A crop-spraying drone needs folding blades for its counter-clockwise rotors (seen from above), two to a rotor.

1. Rotor diameter 760 mm. The blade's vertical pivot stands 28 mm from the shaft, and the other blade's pivot 56 mm away.
2. The blade turns on a 9 mm steel bush, between two 20 mm slip washers that leave 6.5 mm of height. A rubber washer above them, squeezed from 1.5 to 1.2 mm, takes up play and gives friction.
3. It folds a quarter turn for transport, one blade of a pair back and the other forward, and is pulled straight by rotation.
4. Each rotor lifts 60 N at 2,900 rpm for most of the flight and 95 N at 3,700 rpm at the peak.
5. Pairs must match closely in mass and shape, and be replaceable in the field.
6. Sun, rain, pesticide mist, and knocks from stalks.

Demand is 1,200 a year.

Matching pairs and 1,200 a year of a twisted shape point to an injection mould. Glass-filled nylon, PA6-GF30, gives stiffness and survives knocks.

The tip lies 352 mm from the pivot. Pitch climbs from flat at the eye to 19° at 70 to 105 mm out, then falls to 7° at the tip, where the air meets the blade faster. The chord is widest, 66 mm seen from above, at 105 mm. Thickness drops from about 6 mm near the root to 1.6 at the tip, and both edges keep a 0.9 mm land that the melt can fill.

The eye is solid, 38 mm across and 6.5 thick, with a 9.2 mm hole, and thins toward its rim.

The neck is the critical place. Half of 95 N acting 218 mm away bends it to about 99 MPa, before the relief that centrifugal pull gives. The pull itself, about 1.8 kN at 3,700 rpm, adds about 12 MPa on the neck's 150 mm². Together, 111 MPa is at the limit of moist nylon, so a spin and fatigue test must confirm it.

The model, in FreeCAD:

```python
"""Blade CCW. The origin lies on the blade's pivot, at half the eye's height; x runs out to the tip, y toward the leading edge, z up."""

import FreeCAD as App
import Part
from FreeCAD import Vector
from math import radians, tan

PROP_D, PIVOT = 760, 28
ROOT_T = 6.5
ROOT_HOLE = 9.2
ROOT_D, ROOT_FLAT_D, ROOT_RIM = 38, 26, 2                   # the eye is solid, and thins toward its rim
BLADE_EDGE = 0.9
BLADE = [(6, 15, -15, 0, 5.6, 0.5), (20, 16, -18, 1, 6.2, 0.5), (42, 18, -25, 10, 5.8, 0.65), (70, 20, -36, 19, 4.8, 0.8),
         (105, 23, -43, 19, 4.4, 0.85), (160, 22, -40, 14, 4, 0.85), (230, 19, -33, 11, 3.4, 0.85),
         (295, 16, -26, 8, 2.8, 0.85), (335, 12, -21, 7, 2.2, 0.85), (PROP_D / 2 - PIVOT, 4, -15, 7, 1.6, 0.85)]


def half_section(profile):
    """The section of a turned piece, from (diameter, place along the axis)."""
    points = [Vector(d / 2, 0, z) for d, z in profile]
    return Part.Face(Part.makePolygon(points + points[:1]))


def spline(points, steps):
    curve = Part.BSplineCurve()
    curve.interpolate(Points=points, Parameters=steps)
    return curve.toShape()


def aerofoil(x, lead, trail, angle, thick, above):
    """A section across the blade, curved above and below, with a small land at both edges."""
    shape = [(0, 0), (0.04, 0.4), (0.13, 0.8), (0.32, 1), (0.55, 0.84), (0.8, 0.43), (1, 0)]
    sides = []
    for way, share in ((1, above), (-1, 1 - above)):
        side = []
        for s, t in shape:
            y = lead + (trail - lead) * s
            z = y * tan(radians(angle)) + way * (BLADE_EDGE / 2 + share * (thick - BLADE_EDGE) * t)
            side.append(Vector(x, y, z))
        sides.append(side)
    upper, lower = sides[0], sides[1][::-1]
    steps = [float(s) for s, _ in shape]
    return Part.Wire([spline(upper, steps), Part.makeLine(upper[-1], lower[0]),
                      spline(lower, [1 - s for s in steps[::-1]]), Part.makeLine(lower[-1], upper[0])])


def make_blade_ccw():
    half = [(ROOT_D, 0), (ROOT_D - 0.1, ROOT_RIM / 2), (ROOT_FLAT_D, ROOT_T / 2)]
    outside = [(d, -z) for d, z in half[:0:-1]] + half
    profile = outside + [(0, ROOT_T / 2), (0, -ROOT_T / 2)]
    blade = Part.makeLoft([aerofoil(*row) for row in BLADE], True, False, False, 8)
    eye = half_section(profile).revolve(Vector(0, 0, 0), Vector(0, 0, 1), 360)
    hole = Part.makeCylinder(ROOT_HOLE / 2, ROOT_T, Vector(0, 0, -ROOT_T / 2))
    return blade.fuse(eye).removeSplitter().cut(hole).removeSplitter()


result = make_blade_ccw()
Part.show(result)
```
